When a pool cleaning robot is lifted out, its water must run off through a window in each side wall; while the pump runs, the same window must stay shut against up to 5 kPa of suction from inside. We need the closure, 40,000 a year. The window is 44 mm wide and 24 mm high, divided by three upright 2 mm bars into slots of 9.5 mm. Round it is a flat seat on the outside of the wall, 52 mm wide, from 4 mm below the sill to 14 mm above the head. Two 4 mm pegs stand 3 mm out of the seat, 30 mm apart and 9 mm above the window's head; bosses on the next wall leave 1.3 mm over the seat at the pegs. Elsewhere there are 16 mm to swing in. The water is chlorinated, with grit.

The closure has to open under a little water and seal under suction, so I make it a plain hanging leaf that bends: no hinge, no spring. Silicone stays soft in chlorinated water. At 1 mm it is limp enough to swing out and passes under the bosses with 0.3 mm to spare.

The bars carry the suction. Across a 9.5 mm slot the leaf sees about 0.75 x 0.005 x 9.5² = 0.34 MPa, which silicone bears easily.

The leaf is 52 x 43 mm and laps the window by 4 mm at the sill and both sides. Its corners have a 3 mm radius. The two holes are 3.6 mm, so they stretch over the 4 mm pegs and hold the flap until the next wall closes over it. Everything is flat and of one thickness, so a steel-rule die cuts outline and holes from sheet in one stroke, with no mould.

CAD program (CadQuery, mm):

```python
"""Drain flap. x runs across the window from its middle, y up from 24 mm below its sill; z = 0 lies on the seat."""

import cadquery as cq

PEG = 4  # locating pegs
FLAP_T = 1
DRAIN = (22, 24, 48)
DRAIN_PEGS = [(-15, 57), (15, 57)]

DRAIN_FLAP_HOLE = PEG - 0.4  # stretched over its peg

width = 2 * (DRAIN[0] + 4)
bottom, top = DRAIN[1] - 4, DRAIN_PEGS[0][1] + 6

flap = (
    cq.Workplane("XY")
    .center(0, (bottom + top) / 2)
    .rect(width, top - bottom)
    .extrude(FLAP_T)
    .edges("|Z")
    .fillet(3)
)
holes = cq.Workplane("XY").pushPoints(DRAIN_PEGS).circle(DRAIN_FLAP_HOLE / 2).extrude(FLAP_T)

result = flap.cut(holes)
```
